Steel angles squeeze a laminated transformer core from both sides, at top and bottom. If an angle touches the sheet edges or face it can link laminations or close a turn round the core. This piece separates the two.

- The core's end is a flat face 192 mm wide and 32 high; above it the coil begins.
- The angle's leg covers the first 30 mm of that height and runs past the core on both sides.
- Two tie bolts pass through, in sleeves of 10 mm outside diameter, 80 mm to each side of the middle and 16 mm from the core's outer edge.
- A turn round the core carries up to 1.4 V.
- It is squeezed for life by M8 bolts, in mineral oil at up to 85 °C.
- Needed: 2,400 a year.

Only 1.4 V has to be held off, so the pad's thickness is a matter of surviving burrs and clamping. Pressboard 1 mm thick does that. It soaks up oil, keeps its strength under it, and is a usual insulation in such tanks.

The shape is a plain strip, 192 × 30 mm. It covers the core's full width and the full height of the angle's leg, so the angle touches the core nowhere, and it stops 2 mm short of the coil.

Two 10.5 mm holes let the insulating sleeves run through the pad without a break. A hole sized for the bare bolt would end the sleeve at the pad and open a path from bolt to core.

With 2,400 a year, a steel-rule die cuts outline and holes in one stroke. Left and right are alike, so either face can lie against the core.

CAD program (OpenSCAD, mm):

```openscad
// Clamp pad. With the sleeves, it keeps clamps and bolts from shorting the laminations.

$fn = 96;

LEG = 30;
TONGUE = 64;
TIE_X = 80;
CLAMP_PAD_T = 1;
TIE_SLEEVE = [8.2, 10];
TIE_HOLE = TIE_SLEEVE[1] + 0.5;

LIMB = TONGUE / 2;
TIE_HOLES = [for (s = [-1, 1]) [s * TIE_X, LIMB / 2]];

module strip() {
    translate([0, CLAMP_PAD_T, 0])
        rotate([90, 0, 0])
            linear_extrude(CLAMP_PAD_T)
                difference() {
                    translate([-3 * LIMB, 0])
                        square([6 * LIMB, LEG]);
                    for (at = TIE_HOLES)
                        translate(at)
                            circle(d = TIE_HOLE);
                }
}

strip();
```
